Your piece closes a hollow ball float, 230 mm in outside diameter, that works a valve in drinking water at up to 80 °C. The other half is already settled: a plain steel half ball, 0.5 mm thick, 230 mm outside, with its edge exactly at the equator. It carries the rod's fixing at its pole.

Complete the ball, and make your half locate itself in the other one so that the two can be welded from outside without a fixture inside. The finished ball must be tight and smooth.

Every newton of weight is lost from the float's lift. The complete ball displaces 62.5 N, and should weigh no more than about 8 N, of which the fixing takes about 0.6 N. The ball is never more than a metre under water. We make 10,000 floats a year.

Weight decides the wall. At 0.5 mm this half weighs about 3.3 N, and the whole ball stays near 7 N; each extra 0.1 mm on both halves would cost 1.3 N. It is also thick enough to TIG weld. The sheet is 304, like the other half, so the weld and the polish match.

The half is blanked, deep drawn and trimmed. Toward the equator the ball shape runs into a straight skirt, which reaches 4 mm past it into the other half. The skirt's radius is 114.4 mm, so that its edge seats against the other half's inner curve at that depth. This centres the two halves and sets how far they go together.

The skirt also backs the weld, so the arc can't burn through into the ball. The weld fills the outside step of about 0.6 mm and is polished flush.

The model, in CadQuery:

```python
"""Float half."""

import math
import cadquery as cq

FLOAT_D = 230
FLOAT_T, LAP = 0.5, 4  # wall, and how far one half enters the other
LAP_R = math.sqrt((FLOAT_D / 2 - FLOAT_T) ** 2 - LAP**2)  # the skirt's edge seats in the other half


def dome(r, skirt_r, skirt):
    """A solid half ball on z = 0, which runs into a cylindrical skirt that reaches below."""
    rise = math.sqrt(r**2 - skirt_r**2)
    return (
        cq.Workplane("XZ")
        .moveTo(0, r)
        .lineTo(0, -skirt)
        .lineTo(skirt_r, -skirt)
        .lineTo(skirt_r, rise)
        .threePointArc((r * math.sqrt(0.5), r * math.sqrt(0.5)), (0, r))
        .close()
        .revolve(360, (0, 0, 0), (0, 1, 0))
    )


# its skirt locates the other half and backs the weld, which fills the step
half = dome(FLOAT_D / 2, LAP_R, LAP).cut(dome(FLOAT_D / 2 - FLOAT_T, LAP_R - FLOAT_T, LAP))

result = half
```
